- Floor of a toy arm's forearm. It joins the two side plates and carries the cylinder that works the pincer.
- Datum: elbow shaft, x forwards; the deck lies on the forearm's centreline.
- Side plates: 3 mm thick, inner faces 21 mm apart, nothing allowed beyond their outer faces.
- Cylinder rails: two 3 mm plates just inside the side plates, with inner faces 14.4 mm apart. Their feet are 16 mm long, centred at x = 26, and straddle the deck's plane.
- The cylinder's axis is 14.6 mm above the deck's mid-plane. It pushes or pulls along x with up to 20 N.
- A 3 mm keel hangs below on the centreline. It ties the deck to the palm in front, with a joint centred at x = 39.
- Room along x: from 5 to 64 mm.
- One in each of 20,000 kits a year; children press it together.

The deck meets two pairs of plates at different spacings, which gives it its stepped outline. It is laser-cut from 3 mm plywood and runs from x = 8 to 60.

The rear part is 14.4 mm wide and fits between the cylinder rails. From x = 36, which is 2 mm past their feet, it widens to 21 mm and fills the space between the side plates, so it also keeps them apart.

Tabs 10 mm long stand at x = 26 and 51. The rear pair passes through a rail and then a side plate on each side, so one joint holds four plates and takes the cylinder's 20 N straight into the forearm. The front pair stops the deck from rocking. All tabs end flush with the outer faces. A tight slot on the centreline takes the keel.

CAD program (build123d, mm):

```python
"""Forearm deck. Z points up from its underside, so the forearm's centreline is at z = T / 2."""

from build123d import *

T = 3.0
PRESS = 0.08  # every fixed slot is this much shorter and narrower than its tab; the length grips in any sheet, and T is set to each batch by a test comb
SLOT = T - PRESS
TAB = 10
TAB_LEAD_IN = 0.5  # at the corners of each tab
CORNER = 2
SIDE_PLAY = 0.3  # between each rail and its side plate
BARREL_D = 14
CRADLE_INNER = BARREL_D / 2 + 0.2
CRADLE_OUTER = CRADLE_INNER + T
FORK_INNER = CRADLE_OUTER + SIDE_PLAY  # half the space between the side plates
FORK_OUTER = FORK_INNER + T
DECK_TABS, DECK_FROM, DECK_TO = (26, 51), 8, 60
RAIL_FOOT_L = 16
KEEL_TABS = (39, 86)
FROM_LEFT = (Align.MIN, Align.CENTER)


def slots(places, length=TAB, turn=0):
    """Slots that take tabs by a light press."""
    with Locations(*places):
        Rectangle(length - PRESS, SLOT, rotation=turn, mode=Mode.SUBTRACT)


def tabs(places, length=TAB, reach=T, turn=0):
    """Tabs with a lead-in at each corner, which reach so far to both sides of their place."""
    x, y = length / 2, reach
    half = [(x - TAB_LEAD_IN, -y), (x, TAB_LEAD_IN - y), (x, y - TAB_LEAD_IN), (x - TAB_LEAD_IN, y)]
    with Locations(*places):
        Polygon(*half, *[(-u, -v) for u, v in half], rotation=turn, align=None)


wide_from = DECK_TABS[0] + RAIL_FOOT_L / 2 + CORNER
with BuildPart() as deck:
    with BuildSketch():
        with Locations((DECK_FROM, 0)):
            Rectangle(DECK_TO - DECK_FROM, 2 * CRADLE_INNER, align=FROM_LEFT)
        with Locations((wide_from, 0)):
            Rectangle(DECK_TO - wide_from, 2 * FORK_INNER, align=FROM_LEFT)
        tabs([(u, 0) for u in DECK_TABS], reach=FORK_OUTER)
        slots([(KEEL_TABS[0], 0)])
    extrude(amount=T)

result = deck.part
```
